Design the closure of an evacuated sample tube; 10 million are needed a year. Heights are from the tube's rim.

- Tube: rim 16 mm outside. The bore is 13.98 mm at 1 mm down and narrows to 13.83 mm at 9.5 mm down. A lead-in above it opens to more than 15 mm.
- Needle port: 19 to 20 mm across, with a sheathed needle 0.8 to 1.2 mm thick on its axis. Piercing takes 15 N at most, and the hole must close again.
- Racks: nothing wider than 18 mm above the rim.
- Evacuation: it must stay in the mouth by itself with an air path open, then seal when pressed straight down.
- Holds 0.8 bar from outside for months at 4 to 25 °C, and 7.7 N outward.
- Pulled out by gloved fingers with 40 N at most, without a pop.
- Takes up no more than 1.5 mL below the rim.

Sealing for months and closing behind a needle both point to rubber, in a siliconised butyl grade. It is compression moulded, with the seam 1.5 mm up the head, clear of the seal.

- **Plug:** 14.6 mm across when free, so the bore squeezes its diameter by 4 to 5% along the band, and the 2.9 mm wall gives inward into the hollow. Estimated friction is 29 N, between the 7.7 N and 40 N limits; samples must confirm it.
- **Slots:** two, 2.2 mm wide, starting 6.5 mm down. Raised 7.5 mm, the stopper vents through them while the full-width skirt beside them grips the bore. They also vent it on opening.
- **Needle path:** a 5 mm well and a hollow from below leave a 3 mm diaphragm. The hollow also keeps the rubber below the rim to about 1.3 mL; a solid plug would take about 2.1 mL.
- **Head:** 17.5 mm across, which enters the port with at least 0.75 mm a side, and 7 mm high for the fingers.

CAD program (FreeCAD, mm):

```python
"""Stopper. Pierceable push-in stopper: head, sealing band and slotted skirt."""

import math

import FreeCAD as App
import Part
from FreeCAD import Vector

TUBE_D = 16
WALL = 1
BORE_D = TUBE_D - 2 * WALL
HEAD_D, HEAD_TOP_D, HEAD_H = 17.5, 17, 7
BRIM_H, BRIM_STEP = 1.5, 0.1  # the trimmed brim, which ends in the mould's seam
OVERSIZE = 0.6  # of the free plug over the bore
PLUG_D, PLUG_L = BORE_D + OVERSIZE, 13.5
SEAL_L = 6.5  # the unbroken band above the vent slots
LAND_L = 3  # the skirt keeps the band's diameter so far beside the slots, and holds the stopper half seated
SKIRT_D = 13.2
NOSE_D, NOSE_L, NOSE_R = 11.8, 1.2, 2
HOLLOW_D = 9
ROOF_D, ROOF_R = 8.8, 2  # upper end of the hollow
WELL_D, WELL_FLOOR_D, WELL_DEPTH, WELL_R = 8, 6, 5, 1.5  # needle well
DIAPHRAGM = 3  # level with the rim, so that the band below it gives inward
SLOT_W = 2.2
EDGE_R = 0.5


def rounded_profile(corners):
    """Face in the XZ plane from (x, z, corner radius) triples."""
    points = [Vector(x, 0, z) for x, z, _ in corners]
    edges, ends = [], []
    for i, (_, _, radius) in enumerate(corners):
        p = points[i]
        if not radius:
            ends.append((p, p))
            continue
        a = (points[i - 1] - p).normalize()
        b = (points[(i + 1) % len(points)] - p).normalize()
        half = a.getAngle(b) / 2
        setback = radius / math.tan(half)
        start, end = p + a * setback, p + b * setback
        middle = p + (a + b).normalize() * (radius / math.sin(half) - radius)
        edges.append((i, Part.Arc(start, middle, end).toShape()))
        ends.append((start, end))
    arcs = dict(edges)
    outline = []
    for i in range(len(points)):
        if i in arcs:
            outline.append(arcs[i])
        outline.append(Part.LineSegment(ends[i][1], ends[(i + 1) % len(points)][0]).toShape())
    return Part.Face(Part.Wire(outline))


floor_z = HEAD_H - WELL_DEPTH
roof_z = floor_z - DIAPHRAGM
section = rounded_profile([
    (0, roof_z, 0),
    (ROOF_D / 2, roof_z, ROOF_R),
    (HOLLOW_D / 2, -PLUG_L, EDGE_R),
    (NOSE_D / 2, -PLUG_L, EDGE_R),
    (SKIRT_D / 2, NOSE_L - PLUG_L, NOSE_R),
    (PLUG_D / 2, -SEAL_L - LAND_L, 0),
    (PLUG_D / 2, 0, EDGE_R),
    (HEAD_D / 2, 0, EDGE_R),
    (HEAD_D / 2, BRIM_H, 0),
    (HEAD_D / 2 - BRIM_STEP, BRIM_H, 0),
    (HEAD_TOP_D / 2, HEAD_H, EDGE_R),
    (WELL_D / 2, HEAD_H, EDGE_R),
    (WELL_FLOOR_D / 2, floor_z, WELL_R),
    (0, floor_z, 0),
])
stopper = section.revolve(Vector(0, 0, 0), Vector(0, 0, 1), 360)

# Two opposite vent slots, open at the skirt's end
slot = Part.makeBox(SLOT_W, HEAD_D, PLUG_L, Vector(-SLOT_W / 2, -HEAD_D / 2, -SEAL_L - PLUG_L))
slot_edges = [e for e in slot.Edges
              if abs(e.CenterOfMass.z + SEAL_L) < 1e-6 and abs(e.CenterOfMass.y) < 1e-6]
slot = slot.makeFillet(EDGE_R, slot_edges)

result = stopper.cut(slot)
Part.show(result)
```
